A cast sensor housing on a spraying drone is closed by a flat cover, and the joint must keep out rain, dust and the daily hose-down.

- Joint outline, in mm from the sensor's axis: (-47, 58), (-47, -36), (44, -62), (70, -62), (70, 62), with corner radii of 7 to 8.
- Housing wall under the joint: 2.5 mm, with screw bosses inside the corners.
- Cover screws at (-42, 53), (-42, -32), (65, -57), (65, 57). Round each, a metal stop of 5.4 mm diameter holds the cover 1 mm off the housing.
- The middle stays open for a camera, lamp and leads.
- The cover comes off for repairs.
- Needed: 10,000 a year.

The stops fix the gap at 1 mm, so the seal only has to be thicker and soft. Closed-cell foam of 1.5 mm is squeezed by a third, which takes up the unevenness of a cast rim without bowing the cover.

It is a flat frame cut from sheet on a steel-rule die, a cheap tool for such an outline.

The screws set the frame's width. Their stops reach nearly 8 mm in from the edge, so a frame as narrow as the 2.5 mm wall would be notched at each one, with no foam left between the screw and the inside. At 10 mm it passes round each stop. The narrowest foam, about 1.3 mm, lies between a hole and the rounded outer corner. The holes match the stops' 5.4 mm, so they also locate the gasket.

The part in FreeCAD (millimetres):

```python
"""Head gasket."""

import math
import FreeCAD as App
import Part
from FreeCAD import Vector

Z = Vector(0, 0, 1)
SEAL_T = 1.5
SEAL_STOP_D = 5.4
HEAD_SIDE = [(-47, 58, 7), (-47, -36, 8), (44, -62, 8), (70, -62, 7), (70, 62, 7)]
COVER_SCREWS = [(-42, 53), (-42, -32), (65, -57), (65, 57)]


def outline(points, inset=0):
    """A convex counterclockwise polygon with rounded corners; a point's third number is its own radius. inset moves every side inward."""
    spots, radii = [Vector(x, y, 0) for x, y, r in points], [r for x, y, r in points]
    bends = []
    for before, at, after, radius in zip(spots[-1:] + spots, spots, spots[1:] + spots[:1], radii):
        a, b = (at - before).normalize(), (after - at).normalize()
        turn = a.getAngle(b)
        inward = Z.cross(a + b).normalize()
        at = at + inward * (inset / math.cos(turn / 2))
        radius = radius - inset
        reach = radius * math.tan(turn / 2)
        bends.append((at - a * reach, at + inward * (radius * (1 / math.cos(turn / 2) - 1)), at + b * reach))
    edges = []
    for bend, following in zip(bends, bends[1:] + bends[:1]):
        edges.append(Part.Arc(*bend).toShape())
        edges.append(Part.LineSegment(bend[-1], following[0]).toShape())
    return Part.Face(Part.Wire(edges))


def plate(points, holes, thickness):
    """A flat blank with round holes (x, y, diameter)."""
    piece = outline(points).extrude(Z * thickness)
    for x, y, d in holes:
        piece = piece.cut(Part.makeCylinder(d / 2, thickness, Vector(x, y, 0)))
    return piece


points = HEAD_SIDE
width = 10
holes = [(y, z, SEAL_STOP_D) for y, z in COVER_SCREWS]

piece = plate(points, holes, SEAL_T)
opening = outline([(x, y, max(r, width + 2)) for x, y, r in points], inset=width)

result = piece.cut(opening.extrude(Z * SEAL_T))
Part.show(result)
```
